Design the right side plate of an open-frame circuit breaker for indoor switchboards, 4,000 a year; it joins the mechanism in front to an insulating base behind. With y back from the mechanism's seat and z up from the lower busbar ends, in mm, M6 bolts hold and earth it in front at z 56, 90, 120 and 297, behind (y 128) at z 145 and 303, and on top (z 315) at y 21, all 10 mm right of its left face; a rail's 6 mm thick tongue passes through it under the top, from y 13 to 29. It carries a 17 mm bush at (41, 257), loaded by up to 860 N, a 10 mm bush at (47.5, 199) and a buffer pin at (11, 272) that takes 1.3 J at each opening; fingers must reach in behind the shafts, and 21.5 mm of width is free.

Bolts arrive from three sides, so the plate is a tray: a web with a 21 mm flange all round. Drawing it from 2.5 mm DC01 makes web and flanges in one piece, with no corners to weld, and 4,000 a year can carry the die. The flange's bends have a 2.5 mm inner radius, which this soft sheet takes.

The shaft's 860 N press the 17 mm seat with 860 / (17 × 2.5) = 20 MPa, so the web needs no added boss. The 11 mm buffer hole lets its pin be plug welded.

A 34 × 120 mm window gives access. Its edge is turned toward the tray's open right side, to 5.5 mm from the left face, which stiffens the opening. The hand comes in from that same side, though, and meets the lip's raw end, where square edges can cut fingers: they are deburred and rounded to 0.5 mm all round before the plate is painted. The rail's slot, 16.4 × 6.2 mm, lies directly under the top flange, so the rail can bear on that flange. Below the base the rear edge slopes to a 50 mm deep foot. The web has three further 11 mm holes. Paint protects the plate; bolt seats stay bare for earthing.

The part in CadQuery (millimetres):

```python
"""Right side plate."""

import cadquery as cq

SIDE_PLAY = 0.2
BUSH_D = 10
CLEAR = {2.5: 2.9, 3: 3.4, 4: 4.5, 5: 5.5, 6: 6.6, 8: 9}
FRAME_DEPTH, FOOT_Z, FRAME_TOP = 128, 30, 315
SIDE_T, FLANGE, SIDE_CORNER, FOOT_DEPTH = 2.5, 21, 8, 50
RIGHT_WEB = 101  # both side plates come from one die and are open to the right
WINDOW_AT, WINDOW_SIZE, WINDOW_R, WINDOW_LIP = (86, 204.5), (34, 120), 5, 5.5
LIP_EDGE_R = 0.5  # the hand meets the lip's raw end
SIDE_HOLES, SIDE_HOLE_D = [(17, 292), (11, 198), (11, 139)], 11
PLATE_BOLT_XS, PLATE_BOLT_ZS, STRIP_BOLT_Z = (-109, 111), (297, 120), 90
FOOT_HOLE = (111, 56)
BASE_BOTTOM = 127
UPRIGHT_X = 111
BASE_BOLT_ZS = (303, 145)
RAIL_T = 6
RAIL_TONGUE = (13, 29)
RAIL_BOLTS = [(-108, 15), (111, 21)]
RAIL_TOP = FRAME_TOP - SIDE_T
SHAFT_AT = (41, 257)
SHAFT_BUSH_D = 17
BUFFER_AT = (11, 272)
TRIP_BAR_AT = (47.5, 199)

SIDE_RIM = [(0, FOOT_Z), (FOOT_DEPTH, FOOT_Z), (FRAME_DEPTH, BASE_BOTTOM), (FRAME_DEPTH, FRAME_TOP), (0, FRAME_TOP)]


def rounds(workplane, diameter, length, *points):
    """Bores from a plane along its normal."""
    return workplane.pushPoints(points).circle(diameter / 2).extrude(length)


def side_tray(inset, depth):
    """All that lies within a side plate's outer face or, one thickness in, its inner face."""
    rim = cq.Workplane("YZ", origin=(inset, 0, 0)).polyline(SIDE_RIM).close()
    if inset:
        rim = rim.offset2D(-inset)
    tray = (
        rim.extrude(depth - inset)
        .edges("|X and (not (<Y or >Z))").fillet(12 - inset)
        .edges("|X and (<Y or >Z)").fillet(SIDE_CORNER - inset)
        .faces("<X").edges().fillet(2 * SIDE_T - inset)
    )
    window = (
        cq.Workplane("YZ", origin=(inset, *WINDOW_AT))
        .rect(*[size + 2 * inset for size in WINDOW_SIZE])
        .extrude(depth - inset)
        .edges("|X").fillet(WINDOW_R + inset)
    )
    tray = tray.cut(window)
    window_edges = tray.faces("<X").val().innerWires()[0].Edges()
    return tray.newObject(window_edges).fillet(2 + SIDE_T - inset)


def flange_holes():
    """Bolt holes in the front, rear and top flange of the side plate."""
    fronts = [FOOT_HOLE, *[(PLATE_BOLT_XS[1], z) for z in (*PLATE_BOLT_ZS, STRIP_BOLT_Z)]]
    rears = [(UPRIGHT_X, z) for z in BASE_BOLT_ZS]
    tops = [RAIL_BOLTS[1]]
    return [[(x - RIGHT_WEB, v) for x, v in bolts] for bolts in (fronts, rears, tops)]


def side_plate():
    """A pressed tray, its outer face on x = 0, with a plunged hand window."""
    fronts, rears, tops = flange_holes()
    above_lip = (
        cq.Workplane("YZ", origin=(WINDOW_LIP, *WINDOW_AT))
        .rect(*[size + 4 * SIDE_T for size in WINDOW_SIZE])
        .extrude(FLANGE)
    )
    return (
        side_tray(0, FLANGE)
        .cut(side_tray(SIDE_T, FLANGE))
        .cut(above_lip)
        .faces("|X").faces(">X[-2]").edges().fillet(LIP_EDGE_R)  # the lip's end lies next below the flange's rim
        .cut(rounds(cq.Workplane("YZ"), SIDE_HOLE_D, SIDE_T, *SIDE_HOLES, BUFFER_AT))
        .cut(rounds(cq.Workplane("YZ"), SHAFT_BUSH_D, SIDE_T, SHAFT_AT))
        .cut(rounds(cq.Workplane("YZ"), BUSH_D, SIDE_T, TRIP_BAR_AT))
        .cut(rounds(cq.Workplane("XZ", origin=(0, SIDE_T, 0)), CLEAR[6], SIDE_T, *fronts))
        .cut(rounds(cq.Workplane("XZ", origin=(0, FRAME_DEPTH, 0)), CLEAR[6], SIDE_T, *rears))
        .cut(rounds(cq.Workplane("XY", origin=(0, 0, RAIL_TOP)), CLEAR[6], SIDE_T, *tops))
    )


# lets the top rail's tongue through
rail_slot = (
    cq.Workplane("YZ", origin=(0, RAIL_TONGUE[0] - SIDE_PLAY, RAIL_TOP - RAIL_T - SIDE_PLAY))
    .rect(RAIL_TONGUE[1] - RAIL_TONGUE[0] + 2 * SIDE_PLAY, RAIL_T + SIDE_PLAY, centered=False)
    .extrude(2 * SIDE_T)
)

result = side_plate().cut(rail_slot)
```
